An emergency stop box sits on top of a treadmill handrail. Design the upper half of its clamp, 20 a year.

- The handrail is a round tube, 36 mm in diameter.
- A 2 mm rubber liner lies in each half of the clamp, so that the box neither slips nor marks the rail.
- The lower half is 36 mm long. Two M5 screws, 50 mm apart across the rail, come up through it and through this piece into threads in the box's underside.
- Two boxes must fit: one 70 mm across the rail and 110 mm along it, the other 110 mm across and 70 mm along.
- The buttons lie up to 20 mm off the box's centre, along the rail on one box and across it on the other. People hit them hard.
- Tightening must grip the rail, not just close the clamp.

A struck button must not tip the box. The saddle therefore ends in a flat table, 64 mm across the rail and 70 mm along it. The buttons' centres, at most 20 mm off the middle, lie inside its edges. The table is 3 mm thick where it overhangs; the body below is 36 mm long, like the lower half.

The bore has a radius of 19.7 mm. With 2 mm of rubber on an 18 mm rail, the liner is squeezed by 0.3 mm. The body stops 2.5 mm above the rail's centre line, so the halves keep a gap and the screws go on tightening the grip.

The table can't keep the whole clamp from turning on the round rail when the button that lies off across it is struck; the grip must. Taking a hard blow as 500 N, 20 mm out, it turns the clamp with 10 N m, or 556 N at the rail's surface. Both screws' pull presses each half on the rail, so with a friction of 0.5 for the rubber, 280 N in each screw holds it. An M5 screw gives that at about 0.3 N m.

The table's top is 24 mm above the rail's axis, which leaves 4.3 mm of nylon over the bore. Two 5.5 mm holes, 50 mm apart, let the clamp's screws hold the box as well.

PA12 is tough under blows. Powder printing makes bore, table and holes in one piece, without a mould for twenty a year.

The model, in FreeCAD:

```python
"""Clamp saddle. Sits on the handrail, whose axis is y, and carries the box on its table."""

import FreeCAD as App
import Part
from FreeCAD import Vector

SIDES = (1, -1)
HANDRAIL_D = 36
CLAMP_W = 64
CLAMP_L = 36
CLAMP_PITCH = 50
CLAMP_WALL = 6
CLAMP_GAP = 5
CLAMP_TABLE = (70, 3)
LINER_T = 2
LINER_SQUEEZE = 0.3
CLAMP_BORE_R = HANDRAIL_D / 2 + LINER_T - LINER_SQUEEZE
M5_HOLE = 5.5


def pair(at, dx, dy):
    return [(at[0] + s * dx / 2, at[1] + s * dy / 2) for s in SIDES]


def rounded_block(width, length, radius, bottom, top):
    block = Part.makeBox(width, length, top - bottom, Vector(-width / 2, -length / 2, bottom))
    upright = [e for e in block.Edges if e.BoundBox.ZLength > (top - bottom) / 2]
    return block.makeFillet(radius, upright)


(length, thickness), top = CLAMP_TABLE, HANDRAIL_D / 2 + CLAMP_WALL
table = rounded_block(CLAMP_W, length, 5, top - thickness, top)
saddle = rounded_block(CLAMP_W, CLAMP_L, 5, CLAMP_GAP / 2, top)
part = table.fuse(saddle).removeSplitter()

part = part.cut(Part.makeCylinder(CLAMP_BORE_R, CLAMP_L, Vector(0, -CLAMP_L / 2, 0), Vector(0, 1, 0)))
for x, y in pair((0, 0), CLAMP_PITCH, 0):
    part = part.cut(Part.makeCylinder(M5_HOLE / 2, top + 1, Vector(x, y, 0)))

result = part.removeSplitter()
Part.show(result)
```
